- On a welding robot's wire spool, a spring presses the spool against a felt brake. This part passes the spring's force to the spool, and must keep the turning spool from unscrewing the knob that holds it.
- Datum: the spindle's axis. The end of the spindle is 20 mm in diameter, with two flats 17 mm apart.
- The spool's hub has an end face from 50.5 to 64.5 mm in diameter.
- The spring is 28 mm outside and presses with 40 N.
- Spools are 100 to 103 mm wide, so the part must find its place along the spindle by itself.
- Friction tries to turn it with up to 1 N m.
- The knob's rim over it is 72 mm across.
- Taken off at every change of spool. 1,200 a year.

To stop the spool's turning from reaching the knob, the washer must slide on the spindle but not rotate. Its hole therefore copies the spindle's end: a 20.4 mm circle cut off by two flats 17.4 mm apart. The 0.2 mm of air on each side lets it slide to suit any spool width, and lets a hand put it on without fuss.

The flats are about 10.5 mm long, so 1 N m presses on them with roughly 100 N, which is little for 3 mm of mild steel. The same thickness carries the 40 N from the 28 mm spring out to the hub without noticeable bending.

An outside diameter of 68 mm covers the hub's whole end face and stays inside the knob's rim.

The laser cuts the keyed hole and the rim together, with no broaching. Tumbling keeps the edges from scoring the plastic spool, and zinc plating protects a face that paint wouldn't stay on.

The model, in build123d:

```python
"""Brake washer. Keyed on the spindle's flats, so that the spool can't turn the spring or the knob."""

import math
from build123d import *

SHEET = 3
SPINDLE_NOSE_D = 20
SPINDLE_FLATS = 17
BRAKE_D = 68
CUT = Mode.SUBTRACT


def plane_at(side, level=0):
    """Sketch plane across an axis: (y, z) across X, (x, z) across Y and (x, y) across Z."""
    if isinstance(side, Plane):
        return side.offset(level)
    return {"X": Plane.YZ.offset(level), "Y": Plane.XZ.offset(-level), "Z": Plane.XY.offset(level)}[side[-1]]


def spot(side, level, at=(0, 0)):
    return plane_at(side, level).from_local_coords(tuple(at[:2]))


def arc_at(before, corner, after):
    """Start, middle and end of the arc that rounds a corner (u, v, radius)."""
    p = Vector(corner[:2])
    a, b = (Vector(before[:2]) - p).normalized(), (Vector(after[:2]) - p).normalized()
    half = math.acos(a.dot(b)) / 2
    leg = corner[2] / math.tan(half)
    return p + a * leg, p + (a + b).normalized() * corner[2] * (1 / math.sin(half) - 1), p + b * leg


def path(corners, closed=False):
    arcs = [arc_at(corners[k - 1], c, corners[(k + 1) % len(corners)]) if c[2] else (Vector(c[:2]),) * 3 for k, c in enumerate(corners)]
    edges = []
    for k, arc in enumerate(arcs):
        if (k or closed) and (arcs[k - 1][2] - arc[0]).length > 1e-6:
            edges.append(Edge.make_line(arcs[k - 1][2], arc[0]))
        if corners[k][2]:
            edges.append(Edge.make_three_point_arc(*arc))
    return Wire(edges)


def outline(corners):
    return Face(path([(*c, 0)[:3] for c in corners], closed=True))


def circle(d, at=(0, 0)):
    return Face(Wire.make_circle(d / 2, Plane(origin=(*at, 0))))


def face_of(shape):
    return shape if isinstance(shape, Face) else outline(shape)


def pad(axis, low, high, shape, mode=Mode.ADD):
    run = spot(axis, high) - spot(axis, low)
    extrude(plane_at(axis, low) * face_of(shape), run.length, dir=run.normalized(), mode=mode)


def discs(axis, low, high, d, points=((0, 0),), mode=Mode.ADD):
    run = spot(axis, high) - spot(axis, low)
    extrude([plane_at(axis, low) * circle(d, p) for p in points], run.length, dir=run.normalized(), mode=mode)


def plate(shape, thickness, *holes):
    """A flat blank with groups of holes (diameter, points)."""
    pad("Z", 0, thickness, shape)
    for d, points in holes:
        discs("Z", 0, thickness, d, points, CUT)


with BuildPart() as washer:
    plate(circle(BRAKE_D), SHEET)
    with BuildSketch():
        Circle(SPINDLE_NOSE_D / 2 + 0.2)
        Rectangle(SPINDLE_FLATS + 0.4, BRAKE_D, mode=Mode.INTERSECT)
    extrude(amount=SHEET, mode=CUT)

result = washer.part
```
